Along each flank of a 4,100 mm machine bed, cover panels need something to be screwed to. Three of these parts run the full length of each side, 900 a year in all.

Measure from the front end and the outer face. Four panels, each 1,023 long, follow one another at 1,025 pitch with a gap of 2 between them. Each has M5 clearance holes at 45, 512.5 and 980 from the start of its pitch, 1 before its front edge, in one row. Five brackets, 8 mm thick, stand at 110, 1,185, 2,210, 3,235 and 3,990; their ends are 40 behind the outer face. At the highest position the brackets step outwards 22 above the row of holes.

People lean on the panels, and one of the six also carries cable trays by the same screws: allow 500 N anywhere. One of the six must also guard a 5 mm safety cable from end to end, which enters through M16 fittings in the end walls, 20 behind the outer face and level with the row of holes. Expect dust and regular removal of panels.

A hollow section does both jobs, carrying the panels and enclosing the cable. The brackets end 40 mm behind the panel face, which sets the depth, and a square 40 × 40 tube of S235 also clears the step above the top row by 2 mm. Its 30 mm bore takes the M16 fittings and the cable.

Between brackets the longest span is 1,075 mm. With 500 N at its middle the stress is 500 × 1,075 / 4 / 6,130 = 22 MPa, and the rail gives about 0.5 mm, so strength does not set the wall. The threads do: 5 mm gives an M5 screw one full diameter.

The tube is sawn to 4,100 mm and welded to the brackets. Only then are the twelve holes drilled and tapped, because a weld at each bracket would shift holes made beforehand.

The part in build123d (millimetres):

```python
"""Panel rail. The origin is the middle of the tube: the front end lies at y = -2050, the outer face at x = 20."""

from build123d import *

BED_Y0, BAY, BAYS = -160, 1025, 4  # the front end's place in the machine; a bay is the pitch of the panels
BED_L = BAY * BAYS
BED_MID = BED_Y0 + BED_L / 2
BAY_HOLES = (45, BAY / 2, BAY - 45)
PANEL_RAIL = (40, 40, 5)
RIGHT = (1, 0, 0)
THREAD_PITCH = {3: 0.5, 4: 0.7, 5: 0.8, 6: 1, 8: 1.25, 10: 1.5, 12: 1, 14: 1, 16: 1.5, 22: 1.5, 24: 3}


def seats(way, xs, ys, zs):
    """A grid of places that look along way."""
    xs, ys, zs = (v if isinstance(v, (list, tuple)) else [v] for v in (xs, ys, zs))
    return [Plane((x, y, z), z_dir=way).location for x in xs for y in ys for z in zs]


def on(frames, places):
    return [frame * place for frame in (frames if isinstance(frames, list) else [frames]) for place in places]


BAY_PLACES = [Pos(0, BED_Y0 + k * BAY) for k in range(BAYS)]
CUT = Mode.SUBTRACT
UNDER_FACE = (Align.CENTER, Align.CENTER, Align.MAX)


def tube(plane, size, length):
    """A hollow section to EN 10219, as far to each side of the plane."""
    w, h, wall = size
    with BuildSketch(plane) as section:
        RectangleRounded(w, h, 2 * wall)
        RectangleRounded(w - 2 * wall, h - 2 * wall, wall, mode=CUT)
    extrude(section.sketch, length / 2, both=True)


def drill(places, d, depth):
    with Locations(*places):
        Cylinder(d / 2, depth, align=UNDER_FACE, mode=CUT)


def tap(places, thread, depth, blind=False):
    """Depth counts from the screw's seat; a blind hole is drilled three pitches further."""
    drill(places, thread, depth)
    if blind:
        drill(places, round(thread - THREAD_PITCH[thread], 1), depth + 3 * THREAD_PITCH[thread])


with BuildPart() as part:
    tube(Plane.XZ, PANEL_RAIL, BED_L)
    tap(on(BAY_PLACES, seats(RIGHT, PANEL_RAIL[0] / 2, [y - BED_MID for y in BAY_HOLES], 0)), 5, 10)

result = part.part
```
